- Seat for the end stop of a carriage that runs along a beam.
- The beam is a tube with 10 mm wall, open to work from outside only.
- The stop is a solid block 130 mm long (along the beam), 100 mm wide and 120 mm high. Two M16 bolts pass through it on its centre line, 17 mm from its middle toward the carriage and 40 mm away from it.
- A runaway carriage pushes with 50 kN along the beam, 67.5 mm above the block's foot.
- At one end of the beam, a rail support runs alongside, 56 mm from the block's centre line.
- The block must be replaceable. 80 a year.

A 50 kN blow at 67.5 mm tips the block with 3.4 kN·m. About its rear edge, the bolt nearer the carriage pulls 3.4 kN·m x 82 / (82² + 25²) mm = 38 kN. A 10 mm tube wall is a poor thread for that, so a plate is welded on to hold the bolts and spread the load.

It is laser cut from S235, 150 x 90 x 20 mm. The 20 mm thickness leaves M16 room for 1.25 diameters of thread. The plate is 20 mm longer than the block, which leaves its end welds in the open, and its outline of about 470 mm gives a long weld. At 90 mm wide it stays 11 mm clear of the rail support.

The two holes are tapped through in a jig, so any block fits. The corners are rounded to 5 mm.

CAD program (build123d, mm):

```python
"""Stop pad."""

from collections import namedtuple
from math import radians, tan
from build123d import *

DOWN = (0, 0, -1)
PITCH = {4: 0.7, 5: 0.8, 6: 1, 8: 1.25, 10: 1.5, 12: 1.75, 14: 2, 16: 2, 20: 2.5}  # ISO 261
Stock = namedtuple("Stock", "length w h wall", defaults=[0])  # lies along x about the origin; a bar has no wall
Plate = namedtuple("Plate", "x y t")  # lies on z = 0
Bore = namedtuple("Bore", "at along d depth pitch blind sink ream", defaults=[0, False, 0, False])


def grid(xs, ys, z):
    return [(x, y, z) for x in xs for y in ys]


def tapped(d, points, along, depth, blind=False, pitch=0):
    return [Bore(p, along, d, depth, pitch or PITCH[d], blind) for p in points]


TRAVEL_STOP = Stock(130, 100, 120)
TRAVEL_STOP_SCREWS = (48, 105)
STOP_PAD = Plate(150, 90, 20)
STOP_PAD_HOLES = tapped(16, grid([TRAVEL_STOP.length / 2 - s for s in TRAVEL_STOP_SCREWS], [0], STOP_PAD.t), DOWN, STOP_PAD.t)


def drill(bores):
    """Holes, taps at their major diameter, countersinks, and the drill's point under blind taps."""
    for kind in dict.fromkeys(b._replace(at=None) for b in bores):
        mouths = [Plane(b.at, z_dir=b.along).location for b in bores if b._replace(at=None) == kind]
        foot = (Align.CENTER, Align.CENTER, Align.MIN)
        with Locations(*mouths):
            Cylinder(kind.d / 2, kind.depth, align=foot, mode=Mode.SUBTRACT)
            if kind.sink:
                Cone(kind.sink / 2, kind.d / 2, (kind.sink - kind.d) / 2, align=foot, mode=Mode.SUBTRACT)
            if kind.blind:
                core, floor = tap_drill(kind) / 2, kind.depth + 3 * kind.pitch
                Cylinder(core, floor, align=foot, mode=Mode.SUBTRACT)
                with Locations((0, 0, floor)):
                    Cone(core, 0, core / tan(radians(59)), align=foot, mode=Mode.SUBTRACT)


def tap_drill(bore):
    return round(bore.d - bore.pitch + 0.01, 1)


def slab(w, h, z0, z1, spots=((0, 0),), r=0, on=Plane.XY, mode=Mode.ADD):
    with BuildSketch(on.offset(z0)) as outline:
        with Locations(*[p[:2] for p in spots]):
            RectangleRounded(w, h, r) if r else Rectangle(w, h)
    extrude(outline.sketch, z1 - z0, dir=on.z_dir, mode=mode)


plate = STOP_PAD
bores = STOP_PAD_HOLES
r = 5

with BuildPart() as p:
    slab(plate.x, plate.y, 0, plate.t, r=r)
    drill(bores)

result = p.part
```
